- One of four corner members in a robot's drive housing. It joins the bottom and top plates and backs the side of a thin sheet cover.
- Datum: the post's axis at its lower end. The plates' inner faces are 425.5 mm apart. Each plate has a countersunk M5 hole on the axis; the screws reach 8.5 mm past the bottom plate and 10 mm past the top one.
- The cover's inner face lies 7.5 mm from the axis. Its M4 screws come in at heights of 16, 206 and 396 mm and reach 7 mm past the cover.
- Behind two of the posts, a motor's plate can come within 15.7 mm of the cover's inner face.
- Two heavy uprights carry the drives. This part only holds the cover and must match the uprights' length within 0.05 mm.
- Dry indoor air; 600 a year.

The uprights take the drive loads, so this can be a plain bar. I mill it from 6061 aluminium, 15 mm square, and anodise it. With the axis 7.5 mm behind the cover, a 15 mm square lies flat against the sheet and still leaves 0.7 mm to the motor plate at its nearest.

Both ends are milled to 425.5 mm, because a post longer or shorter than the uprights would bend the plates when its screws are tightened. Each end has an M5 thread 12 mm deep for screws that reach at most 10 mm.

The three cover holes are M4, tapped right through. Through holes are easy to tap and clear of chips, and the screws use only the first 7 mm. There are no other features, so one setup along the bar and one at each end finish it.

The part in CadQuery (millimetres):

```python
"""Frame post."""

import cadquery as cq

PITCH = {3: 0.5, 4: 0.7, 5: 0.8, 6: 1, 10: 1.5}
HOUSING_H, BOTTOM_T, TOP_T = 443, 7.5, 10
TOP_Z = HOUSING_H - TOP_T
FRAME_H = TOP_Z - BOTTOM_T
POST_W = 15
SIDE_SCREW_H = [16 + k * 190 for k in range(3)]


def tap(body, face, m, depth):
    """Blind threads, with the core drill three pitches deeper."""
    body = body.faces(face).workplane(origin=(0, 0, 0)).hole(m, depth)
    return (
        body.faces(face)
        .workplane(origin=(0, 0, 0))
        .hole(m - PITCH[m], depth + 3 * PITCH[m])
    )


post = cq.Workplane("XY").box(POST_W, POST_W, FRAME_H, centered=(True, True, False))
post = tap(post, ">Z", 5, 12)
post = tap(post, "<Z", 5, 12)

side_holes = (
    cq.Workplane("YZ")
    .pushPoints([(0, h) for h in SIDE_SCREW_H])
    .circle(4 / 2)  # M4
    .extrude(POST_W, both=True)
)

result = post.cut(side_holes)
```
